When the cutter is pushed into our pasta maker, one gear on it has to find the machine's main gear and take the drive. That gear is your job: 3,000 a year.

Take the outer face of a small gear already on the cutter's journal as zero; outward is positive.
- Journal: 10 mm across, with a flat 4 mm from the axis. A circlip stands at 15.5 and should hold both gears.
- Main gear: 58 teeth, module 2, 20 degrees, 76 mm away, teeth from 4.5 to 16.5.
- A second journal, 10 mm across, lies parallel, 20 mm away. It ends at 2.3 and carries a circlip with lugs of 8.1 mm radius.

Torque reaches 4.75 N m. The teeth mesh by rolling in sideways, many times a week, in light oil and flour dust.

The main gear and the 76 mm distance settle the teeth: module 2, 18 of them, 40 mm across the tips. That is wide enough to sweep over the neighbouring journal, 20 mm away. The teeth must therefore start beyond its end at 2.3 mm.

A plain hub, 16 mm across and 4.5 mm long, does this. It leaves 2.2 mm in front of the journal's end, and its 8 mm radius passes the neighbour's circlip with almost 4 mm to spare. The teeth then run 11 mm, up to the circlip at 15.5 mm, nearly all of it over the main gear's width.

At 4.75 N m the tooth force is 4.75 / 0.018 = 264 N, about 39 MPa at the root. Sintered steel carries that easily. Hub and teeth are two straight steps along one axis, so the part can be pressed in one go with its flatted bore, then tumbled and blackened.

The model, in CadQuery:

```python
"""Input gear."""

from math import acos, cos, degrees, pi, radians, sin, sqrt, tan
import cadquery as cq


def polar(radius, angle):
    return radius * cos(radians(angle)), radius * sin(radians(angle))


PINION = (2, 18, 0, 0.15)
JOURNAL_D = 10
JOURNAL_FLAT = 4
INPUT_HUB = 16
INPUT_HUB_L = 4.5
INPUT_W = 11


def involute(base, radius):
    """How far, in degrees, a flank has turned from its start on the base circle."""
    return degrees(tan(acos(base / radius)) - acos(base / radius))


def toothed(plane, count, base, half, tip, root):
    """The outline of an involute wheel with a tooth on its x axis, half degrees wide a side on the base circle; the flanks run straight from there down to the root."""
    flank = [(r, half - involute(base, r)) for r in (base + (tip - base) * part for part in (0, 0.12, 0.35, 0.65, 1))]
    flank = [(root, half), *flank]
    wheel = plane.moveTo(*polar(root, -half))
    for k in range(count):
        middle = 360 * k / count
        rise, fall = ([polar(r, middle + side * angle) for r, angle in flank] for side in (-1, 1))
        wheel = (
            wheel.lineTo(*rise[1])
            .threePointArc(rise[2], rise[3])
            .threePointArc(rise[4], rise[5])
            .threePointArc(polar(tip, middle), fall[5])
            .threePointArc(fall[4], fall[3])
            .threePointArc(fall[2], fall[1])
            .lineTo(*fall[0])
            .threePointArc(polar(root, middle + 180 / count), polar(root, 360 * (k + 1) / count - half))
        )
    return wheel.close()


def teeth(plane, module, count, shift, backlash):
    """A standard 20 degree wheel."""
    pitch = module * count / 2
    base = pitch * cos(radians(20))
    half = degrees((pi / 2 + 2 * shift * tan(radians(20)) - backlash / module) / count) + involute(base, pitch)
    return toothed(plane, count, base, half, pitch + module * (1 + shift), pitch - module * (1.25 - shift))


def flat_bore(length):
    y = sqrt((JOURNAL_D / 2) ** 2 - JOURNAL_FLAT**2)
    return (
        cq.Workplane("XY")
        .moveTo(JOURNAL_FLAT, -y)
        .threePointArc((-JOURNAL_D / 2, 0), (JOURNAL_FLAT, y))
        .close()
        .extrude(length)
    )


hub = cq.Workplane("XY").circle(INPUT_HUB / 2).extrude(INPUT_HUB_L)
wheel = teeth(cq.Workplane("XY", origin=(0, 0, INPUT_HUB_L)), *PINION).extrude(INPUT_W)
gear = hub.union(wheel).cut(flat_bore(INPUT_HUB_L + INPUT_W))

result = gear
```
